We need the bracket that ties three things to the side of a robot's turning column: a balancer's anchor, a turning floor and a small electronics box. Two per robot, 12 a year, both alike.

Datum is the centre of the column's pad, with forward and up positive. The pad has six M12 threads on a 122 mm circle and three 20 mm dowels between them. The anchor's centre is at (-455, -58). Spigots of 60 mm, each 12 mm long, enter there from one or both faces, and six M10 screws on a 100 mm circle pass through. The floor's carrier rests on 2 mm peel shims that lie at height 184.3, with M12 screws from above at -550 and -295. A cable bridge stands at the same height on M6 studs at -115 and -75. The box is centred at (-190, 10), with M5 screws 184 × 96 mm apart.

The balancer pulls outboard of the right bracket: up to 40 kN forward on that one, 15 kN back on the other, 16° to 39° above level. Staff walk on the floor.

Everything lies in one plane, so a flat plate does the job. I take 25.4 mm S235, plasma cut. The two 12 mm spigots need 24 mm, and an M12 thread in the top edge keeps 6.7 mm of steel on each side.

The pull passes at most 243 mm from the pad's centre: 40 × 0.243 = 9.7 kNm. On a section 264 mm deep that is about 33 MPa. The joint matters more. Three dowels at 61 mm radius take 53 kN each from the moment and 13 kN directly, about 210 MPa in shear with the screws' friction left out, so the plate cannot creep round under the screws.

The top edge is cut with 3 mm of stock and milled, because it sets the floor's height. The anchor's seat is bored 60 mm in the same set-up. The dowel holes are reamed to 20.03. Two round windows, 70 and 44 mm, go through the web.

CAD program (FreeCAD, mm):

```python
"""Outrigger. x is forward and y up; the centre of the column's pad is at (135, -272), not at the origin."""

import math
import FreeCAD as App
import Part
from FreeCAD import Vector

PLATE = 25.4
DECK = 9.53
BEAM = 76.2
LEAD_IN = 0.8
PITCH = {3: 0.5, 4: 0.7, 5: 0.8, 6: 1, 8: 1.25, 10: 1.5, 12: 1.75, 16: 2, 20: 2.5}
CLEAR = {3: 3.4, 4: 4.5, 5: 5.5, 6: 6.6, 8: 9, 10: 11, 12: 13.5, 16: 17.5, 20: 22}
SEAM_REAR = -415
PAD = (135, -272)
PAD_PCD = 122
PAD_DOWEL = 20
BEAM_Z = -DECK - BEAM
SHIM = (25, 50, 2)  # peeled in leaves of 0.05 until the disc's rim runs true within 0.3
OUTRIGGER_TOP = BEAM_Z - SHIM[2]
INNER_BEAM_Y = -160
OUTRIGGER = [(-455, OUTRIGGER_TOP), (-455, -140, 20), (-385, -402, 50), (-270, -402, 50), (-200, -352, 30), (218, -352, 30), (218, -195, 30), (80, OUTRIGGER_TOP)]
BRIDGE_Y = (20, 60)
ANCHOR = (-320, -330)
ANCHOR_PCD = 100
BOX_AT = (-55, -262)
Y, Z = Vector(0, 1, 0), Vector(0, 0, 1)


def circle_of(count, pcd, centre=(0, 0, 0), start=0):
    turns = [math.radians(start + 360 * k / count) for k in range(count)]
    return [Vector(*centre) + Vector(math.cos(t), math.sin(t), 0) * (pcd / 2) for t in turns]


def shifted(points, by):
    return [p + by for p in points]


def drilled(points, axis, d, depth):
    """Cutters that go in against the axis from their points."""
    return [Part.makeCylinder(d / 2, depth, p, axis * -1) for p in points]


def clearance(points, axis, size, depth):
    return drilled(points, axis, CLEAR[size], depth)


def tapped(points, axis, size, depth):
    """Blind threads. The drill's full diameter goes past the thread."""
    threads = drilled(points, axis, size, depth)
    cores = drilled(points, axis, core_size(size), depth + 3 * PITCH[size])
    return [thread.fuse(core) for thread, core in zip(threads, cores)]


def core_size(size):
    """The drill that goes before a tap."""
    return round(size - PITCH[size] + 0.01, 1)


def outline(points):
    """A polygon. A third number on a point is that corner's radius."""
    corners = [Vector(p[0], p[1], 0) for p in points]
    plate = Part.Face(Part.makePolygon(corners + corners[:1])).extrude(Z * PLATE)
    for p in points:
        if len(p) > 2:
            middle = Vector(p[0], p[1], PLATE / 2)
            plate = plate.makeFillet(p[2], [e for e in plate.Edges if e.CenterOfMass.distanceToPoint(middle) < 0.01])
    return plate


def bore(centre, d, depth):
    """A fitting bore with a lead-in, whose mouth is at the centre."""
    return [Part.makeCylinder(d / 2, depth, centre - Z * depth),
            Part.makeCone(d / 2, d / 2 + LEAD_IN, LEAD_IN, centre - Z * LEAD_IN)]


def pierced(plate, windows):
    return plate.cut([Part.makeCylinder(d / 2, PLATE, Vector(*centre, 0)) for centre, d in windows])


def pad_dowels():
    """They keep an outrigger from turning under the balancer's pull."""
    return circle_of(3, PAD_PCD, (*PAD, PLATE), 30)


BOX_SCREWS = [Vector(x, y, 0) for x in (-92, 92) for y in (-48, 48)]
ANCHOR_BOLTS = circle_of(6, ANCHOR_PCD, start=30)
OUTRIGGER_CUTS = [
    *clearance(circle_of(6, PAD_PCD, (*PAD, PLATE)), Z, 12, PLATE),
    *bore(Vector(*ANCHOR, PLATE), 60, PLATE),
    *clearance(shifted(ANCHOR_BOLTS, Vector(*ANCHOR, PLATE)), Z, 10, PLATE),
    *tapped(shifted(BOX_SCREWS, Vector(*BOX_AT, 0)), Z * -1, 5, 12),
    *drilled(pad_dowels(), Z, PAD_DOWEL + 0.03, PLATE),
    *tapped([Vector(y, OUTRIGGER_TOP, PLATE / 2) for y in (SEAM_REAR, INNER_BEAM_Y)], Y, 12, 26),
    *tapped([Vector(y, OUTRIGGER_TOP, PLATE / 2) for y in BRIDGE_Y], Y, 6, 13),
]

part = pierced(outline(OUTRIGGER), [(PAD, 70), (ANCHOR, 52), ((-300, -140), 70), ((-10, -170), 44)])
result = part.cut(OUTRIGGER_CUTS)
Part.show(result)
```
